A robot's forearm, its upper arm and a pair of levelling frames all pivot on one axis at the elbow. This part is that axis. Distances are from the middle plane, the same on both sides.

- Forearm: tapered bearings, bore 40, from 13 to 32.
- Upper arm: the same bearings, from 56 to 75.
- Spacers fill the gaps up to 87.
- Frames: bore 40 from 87 to 109, with a keyway for an 8 x 7 x 18 key centred at 97. Both frames must turn as one, in line, and pass 115 N m to each other.
- Everything between the frames must be clamped along the axis, and come apart again.
- The bearings are slid on during assembly.
- Room beyond each frame: 61 in diameter, out to 120.5.
- Load: up to 57 kN across the axis, from forearm to upper arm.

300 a year.

Bending decides the material. Half of 57 kN passes on each side from a forearm bearing to an upper-arm bearing, 43 mm further out: 28.5 x 43 = 1,226 N m. On a 40 mm shaft (6,280 mm³) that is 195 MPa. Pre-hardened 42CrMo4 bears it with ample margin and needs no heat treatment after turning.

One end has a 48 mm head, 10 mm thick, that bears on the outer face of one frame. The other has an M40 x 1.5 thread for a locknut. The thread begins 2 mm inside the frame's face, so the nut always reaches it. Tightening clamps frames, spacers and bearings as one stack. Overall length is 238 mm, which leaves 1.5 mm at each end.

The journal is ground to 39.98 mm, so the bearings slide on. Both keyseats are milled in one clamping, which keeps the frames in line. Two 6 mm holes in the head take a pin spanner while the nut is turned.

The part in FreeCAD (millimetres):

```python
"""Elbow shaft."""

import FreeCAD as App
import Part
from FreeCAD import Vector
import math


def polar(radius, angle, about=(0, 0)):
    return about[0] + radius * math.cos(math.radians(angle)), about[1] + radius * math.sin(math.radians(angle))


def circle_of(d, count, start=0, about=(0, 0)):
    return [polar(d / 2, start + 360 * k / count, about) for k in range(count)]


LEAD = 0.5  # lead-in chamfer of seats and shaft ends
ELBOW_BEARING = (40, 68, 19)
ELBOW_STACK = 109
ELBOW_KEY = (8, 7, 18)
ELBOW_KEY_Z = 97
ELBOW_KEY_FLOOR = 16
ELBOW_NUT = (58, 9)
ELBOW_END = ELBOW_STACK + ELBOW_NUT[1] + 1
ELBOW_JOURNAL = ELBOW_BEARING[0] - 0.02  # g6
ELBOW_SHAFT = [(0, -ELBOW_END), (ELBOW_JOURNAL, -ELBOW_END, 1.5), (ELBOW_JOURNAL, ELBOW_STACK), (48, ELBOW_STACK, LEAD), (48, ELBOW_END, 1), (0, ELBOW_END)]
ELBOW_KEY_HOLES = (circle_of(30, 2), 6, 7)  # for a pin spanner


def chamfered(section):
    """A turned section as points on the XZ plane, with its chamfers worked out."""
    corners, points = [Vector(c[0] / 2, 0, c[1]) for c in section], []
    for k, corner in enumerate(corners):
        sides = (corners[k - 1], corners[(k + 1) % len(corners)])
        points += [corner + (side - corner).normalize() * section[k][2] for side in sides] if len(section[k]) > 2 else [corner]
    return points


def turned(section):
    points = chamfered(section)
    face = Part.Face(Part.makePolygon(points + points[:1]))
    return face.revolve(Vector(0, 0, 0), Vector(0, 0, 1), 360)


def drilled(points, d, depth):
    drill = turned([(0, -depth - 0.18 * d), (d, -depth), (d, 0), (0, 0)])
    return [drill.translated(Vector(x, y, ELBOW_END)) for x, y in points]


def make_elbow_key():
    width, height, length = ELBOW_KEY
    x, r, h = ELBOW_KEY_FLOOR, width / 2, (length - width) / 2
    outline = Part.Wire([
        Part.LineSegment(Vector(x, r, -h), Vector(x, r, h)).toShape(),
        Part.Arc(Vector(x, r, h), Vector(x, 0, h + r), Vector(x, -r, h)).toShape(),
        Part.LineSegment(Vector(x, -r, h), Vector(x, -r, -h)).toShape(),
        Part.Arc(Vector(x, -r, -h), Vector(x, 0, -h - r), Vector(x, r, -h)).toShape(),
    ])
    return Part.Face(outline).extrude(Vector(height, 0, 0))


part = turned(ELBOW_SHAFT)
for tool in drilled(*ELBOW_KEY_HOLES):
    part = part.cut(tool)
for side in (1, -1):
    part = part.cut(make_elbow_key().translated(Vector(0, 0, side * ELBOW_KEY_Z)))

result = part
Part.show(result)
```
